This is the bottom of a bench stand for motorcycle wheels, and it carries two uprights. Taking the middle of its top face as datum, each upright's 60 × 158 mm foot plate is centred 174 mm out, or 36 mm further in for narrow hubs, and has four 9 mm holes at 36 × 130 mm for M8 screws driven from above into 14 mm square weld nuts, 6.5 mm high. Each upright brings 200 N down and 110 N outward, 398 mm above the top face. Four levelling feet with 30 mm heads, M8 × 20 studs and 6.8 mm high locknuts stand below and must give 8 mm of adjustment. The bench space is 460 × 270 mm, in an indoor workshop; 3,000 are needed a year.

One 3 mm S235 sheet does the whole job: laser cut, bent six times on a brake at 3 mm inside radius, then powder coated. At 410 mm long it just covers the foot plates, which reach 204 mm from the middle. The deck is flat for about 173 mm across, so a 158 mm plate sits clear of the bends.

Twelve 9 mm holes form three rows a side at 36 mm pitch. Moving an upright in reuses the middle row. The 50 mm height gives room for weld nuts under the deck and foot studs above the flanges.

The skirts turn inward into 31 mm flanges that carry the feet, 370 × 206 mm apart. Between the flanges the underside is open for welding the nuts. The flanges are tapped M8, only 2.4 turns in 3 mm, so the locknut below must carry the load. With 3 mm of flange and 6.8 mm of nut on a 20 mm stud, 10.2 mm is left for levelling.

The part in OpenSCAD (millimetres):

```openscad
// Base. The origin is the middle of the underside; the brief's datum, the middle of the top face, is at Z = 50.

$fn = 96;

T = 3;
BASE_L = 410;
BASE_W = 240;
BASE_H = 50;
SHOULDER = 31;
FLANGE = 31;
DECK_HOLE = 9;
DECK_HOLE_X = 156;
DECK_PITCH = 36;  // three holes in a row: each upright can be screwed down one pitch further in
DECK_ROWS = 130;
FOOT_X = 185;
FOOT_Y = 103;
FOOT_THREAD = 8;
DECK_HOLES = [for (i = [0, 1, -1], s = [-1, 1], y = [-1, 1]) [s * (DECK_HOLE_X + i * DECK_PITCH), y * DECK_ROWS / 2]];
FEET = [for (x = [-1, 1], y = [-1, 1]) [x * FOOT_X, y * FOOT_Y]];
eps = 0.01;

// Corners of the base's outer skin, from one flange round to the other.
module base_outline() {
    y = BASE_W / 2;
    polygon([
        [y, 0], [y, BASE_H - SHOULDER], [y - SHOULDER, BASE_H],
        [-(y - SHOULDER), BASE_H], [-y, BASE_H - SHOULDER], [-y, 0]
    ]);
}

module base_profile() {
    difference() {
        offset(r = 2 * T) offset(delta = -2 * T) base_outline();
        offset(r = T) offset(delta = -2 * T) base_outline();
        square([BASE_W - 2 * FLANGE, 3 * T], center = true);
    }
}

module base() {
    rotate([90, 0, 90])
        linear_extrude(BASE_L, center = true)
            base_profile();
}

module deck_holes() {
    for (p = DECK_HOLES)
        translate([p[0], p[1], BASE_H - T - eps])
            cylinder(d = DECK_HOLE, h = T + 2 * eps);
}

// tapped M8; once the stand is level, the nut under the flange carries the load
module foot_holes() {
    for (p = FEET)
        translate([p[0], p[1], -eps])
            cylinder(d = FOOT_THREAD, h = T + 2 * eps);
}

difference() {
    base();
    deck_holes();
    foot_holes();
}
```
